Two carriages, each with a lifting ram in front, run along the top of this bridge member.

- Datum: middle of the top, x along, y to the rear, z up.
- Feet below at x = ±1,800. End plates' inner faces at x = ±1,917.
- Front face: a welded guard, 5 mm thick and 120 mm high, stands 25 mm above the top. The blocks pass behind it.
- Rails at y = −73 and 76: 54 M5 screws each, 60 mm pitch. Blocks 44 mm wide.
- Rack: 24 M6 screws at y = −41, 125.7 mm pitch about x = 66.
- End stops: M8 at x = ±1,608 ±13, y = 17 ±23.
- Rear face: M6 at x = ±310, ±935 and ±1,560, z = −35 and −60; M5 at x = ±1,442.5 ±40 and x = 1,630, z = −26.
- Depth up to 220 mm.
- Load: 1.93 kN a carriage, 530 mm apart; each ram, with its payload and carriage, twists it with 330 N m.
- Sag under 3 mm, twist under 0.3 mrad for one ram.
- 30 a year.

Twist calls for a closed section. In a 200 x 100 x 8 mm tube, one ram with its carriage at mid-span turns it 0.21 mrad. Both carriages near the middle sag it about 2.4 mm, with the ends taken as free to turn. The bridge's own weight, with all that is fixed to it about 0.58 N/mm, adds 0.8 mm: 3.2 mm on the bare tube, which is too much. The guard welded along the front raises the second moment of area from 7.3 to 8.2 million mm⁴, and 3.2 x 7.3 / 8.2 gives 2.9 mm. The two strips under the rails, 408 mm² welded on top along both edges, bring it to 9.2 million mm⁴, and 3.2 x 7.3 / 9.2 gives 2.5 mm. So the limit is met, but not by the tube alone.

The blocks' outer edges lie at y = −95 and 98, so 200 mm is about the least depth that carries both rails.

The wall is 8 mm. This gives the M8 screws of the end stops a full diameter of thread, without pads or nuts inside a tube that nobody can reach into.

S235 hollow section is sawn to 3,834 mm. Rails and rack lie on strips that are welded on and milled afterwards, because the tube itself is neither flat nor straight enough. Their screw holes are cut through strip and wall in one go. The remaining holes are drilled and tapped in a jig after welding.

The model, in build123d:

```python
"""Bridge tube."""

import math
from typing import NamedTuple
from build123d import *

DOWN = (0, 0, -1)
RIGHT, LEFT = (1, 0, 0), (-1, 0, 0)
BACK, FRONT = (0, 1, 0), (0, -1, 0)


class Tube(NamedTuple):
    width: float
    height: float
    wall: float
    corner: float


class Guide(NamedTuple):
    """A ball guide to ISO 12090-1, and the seat that it lies on."""
    rail_width: float
    rail_height: float
    screw: int
    sink: float
    block_width: float
    height: float
    gap: float
    block_length: float
    body_length: float
    block_holes: tuple
    block_thread: float
    seat_width: float
    seat_height: float
    shoulder: float


class Chain(NamedTuple):
    """A cable chain whose cross bars snap open. radius: the least that it bends to, under half its loop, so that it rolls from link to link."""
    width: float
    room: float
    height: float
    radius: float
    end_screws: float
    grams: int


PITCH = {4: 0.7, 5: 0.8, 6: 1.0, 8: 1.25, 10: 1.5, 12: 1.75, 16: 2.0}
CORE = {4: 3.3, 5: 4.2, 6: 5.0, 8: 6.8, 10: 8.5, 12: 10.2, 16: 14.0}
CLEARANCE = {4: 4.5, 5: 5.5, 6: 6.6, 8: 9.0, 10: 11.0, 12: 13.5, 16: 18.0}
COUNTERBORE = {4: 8, 5: 10, 6: 11, 8: 15}
FINE_PITCH = 1.5
SPAN = 3700
POST = Tube(140, 140, 6, 12)
BEAM = Tube(240, 120, 6, 12)
INSET = (BEAM.width - POST.width) / 2  # the beam is flush with the post's outer face
BEAM_X = SPAN / 2 - INSET
END_PLATE = 8
SIZE_20 = Guide(20, 17.5, 5, 8.5, 44, 30, 4.6, 77.5, 50.5, (36, 32), 6, 24, 8, 3)
RAIL_PITCH = 60
Y_RAIL = 3240
MODULE = 2
PINION_TEETH = 32
TOOTH_PITCH = math.pi * MODULE
PITCH_RADIUS = MODULE * PINION_TEETH / 2
Y_RACK = 480
TEETH_A_SCREW = 20
RACK_SIZE = 24
RACK_BACK = 8  # from its screws to its back, which lies against the shoulder
RACK_SCREW_LINE = RACK_SIZE - MODULE - RACK_BACK  # from the pitch line
DECK = 20  # saddles, slide plates and uprights
STROKE = 50
Y_LEAD = 75
DOG_SCREWS = 80
SADDLE_WIDTH = 250
BRIDGE = Tube(200, 100, 8, 12)
BRIDGE_LENGTH = 2 * BEAM_X + SADDLE_WIDTH - 2 * END_PLATE
RAW_GAP = 5  # from the front Y blocks to the guard, which lies on the tube's unmachined front
Y_RAILS, Y_PINION, Y_LIMIT = (RAW_GAP - (BRIDGE.width - SIZE_20.block_width) / 2, 76), (66, 5), 1400  # two rails and a rack on the bridge's top
Y_RACK_LINE = Y_PINION[1] - PITCH_RADIUS
Y_STOP = (70, 50, 40)
Y_STOP_SCREWS = (46, 26)
Y_ABSORBER_AT = (17, 22)
SLIDE_Z = SIZE_20.seat_height + SIZE_20.height
SLIDE_TOP = SLIDE_Z + DECK
SLIDE_WIDTH = 236
Y_SWITCHES = 110
WALL = 15
CARRIAGE_HALF = SLIDE_WIDTH / 2 + WALL
Y_STOP_X = Y_LIMIT + CARRIAGE_HALF + STROKE + Y_STOP[1] / 2
Y_DOG_SCREW_Z = -26
Y_DOG_X = Y_LIMIT + Y_SWITCHES / 2 - (Y_LEAD - STROKE) / 2
LINK_PITCH = 50
Y_CHAIN = Chain(75, 17, 28, 75, 45, 42)
BEND = 5  # hinges in a half turn
LOOP = LINK_PITCH / math.tan(math.pi / 2 / BEND)  # its radius of 77 is 8 diameters of the thickest cable
SHEET = 4
TRAY_SHEET = 2
TRAY_BRACKET_SCREWS = (50, 75)
Y_TRAY_BRACKETS = (310, 935, 1560)
Y_ARM_SPACER = (22, 20)
Y_CHAIN_TOP = SLIDE_TOP + Y_ARM_SPACER[1]
Y_TRAY_FLOOR = Y_CHAIN_TOP - LOOP - Y_CHAIN.height
BRIDGE_EARTH = (1630, -26)


class Holes(NamedTuple):
    """Like holes: where their mouths lie, and which way and how deep they go."""
    kind: str
    size: float
    at: list
    into: tuple
    depth: float
    blind: bool = False
    sink: float = 0
    fine: bool = False

    @property
    def pitch(self):
        return FINE_PITCH if self.fine else PITCH[self.size]

    @property
    def core(self):
        return self.size - FINE_PITCH if self.fine else CORE[self.size]

    @property
    def diameter(self):
        return CLEARANCE[self.size] if self.kind in ("clear", "sunk") else self.size

    @property
    def drill_depth(self):
        return self.depth + (3 * self.pitch if self.blind and self.kind == "tapped" else 0)


def pair(pitch, middle=0):
    return (middle - pitch / 2, middle + pitch / 2)


def row(count, pitch, middle=0):
    return [middle + (i - (count - 1) / 2) * pitch for i in range(count)]


def grid(xs, ys, zs):
    xs, ys, zs = (v if isinstance(v, (list, tuple)) else [v] for v in (xs, ys, zs))
    return [(x, y, z) for x in xs for y in ys for z in zs]


def rail_screws(length, middle=0):
    return row(length // RAIL_PITCH, RAIL_PITCH, middle)


def rack_screws(teeth, middle=0):
    return row(teeth // TEETH_A_SCREW, TEETH_A_SCREW * TOOTH_PITCH, middle)


def drill(holes):
    """Hole features, in the part that is being built."""
    for h in holes.values():
        with Locations(*[Plane(p, z_dir=-Vector(h.into)) for p in h.at]):
            if h.kind == "sunk":
                CounterBoreHole(h.diameter / 2, COUNTERBORE[h.size] / 2, h.sink, h.depth)
            else:
                Hole(h.diameter / 2, h.depth)
            if h.drill_depth > h.depth:
                Hole(h.core / 2, h.drill_depth)


Y_BRACKET_Z = Y_TRAY_FLOOR - TRAY_SHEET - SHEET
BRIDGE_BACK = BRIDGE.width / 2
BRIDGE_HOLES = {
    "rails": Holes("tapped", SIZE_20.screw, grid(rail_screws(Y_RAIL), Y_RAILS, 0), DOWN, BRIDGE.wall),
    "racks": Holes("tapped", 6, grid(rack_screws(Y_RACK, Y_PINION[0]), Y_RACK_LINE - RACK_SCREW_LINE, 0), DOWN, BRIDGE.wall),
    "stops": Holes("tapped", 8, grid([x for stop in pair(2 * Y_STOP_X) for x in pair(Y_STOP_SCREWS[1], stop)], pair(Y_STOP_SCREWS[0], Y_ABSORBER_AT[0]), 0), DOWN, BRIDGE.wall),
    "tray brackets": Holes("tapped", 6, grid([x for b in Y_TRAY_BRACKETS for x in pair(2 * b)], BRIDGE_BACK, [Y_BRACKET_Z + z for z in TRAY_BRACKET_SCREWS]), FRONT, BRIDGE.wall),
    "dogs": Holes("tapped", 5, grid([x for dog in pair(2 * Y_DOG_X) for x in pair(DOG_SCREWS, dog)], BRIDGE_BACK, Y_DOG_SCREW_Z), FRONT, BRIDGE.wall),
    "earth": Holes("tapped", 5, [(BRIDGE_EARTH[0], BRIDGE_BACK, BRIDGE_EARTH[1])], FRONT, BRIDGE.wall)}
size = BRIDGE
length = BRIDGE_LENGTH
axis = "X"
holes = BRIDGE_HOLES

start = {"Z": Plane.XY, "X": Plane((-length / 2, 0, -size.height / 2), BACK, RIGHT), "Y": Plane((0, -length / 2, -size.height / 2), LEFT, BACK)}[axis]
with BuildPart() as piece:
    with BuildSketch(start):
        RectangleRounded(size.width, size.height, size.corner)
        RectangleRounded(size.width - 2 * size.wall, size.height - 2 * size.wall, size.corner - size.wall, mode=Mode.SUBTRACT)
    extrude(amount=length)
    drill(holes or {})

result = piece.part
```
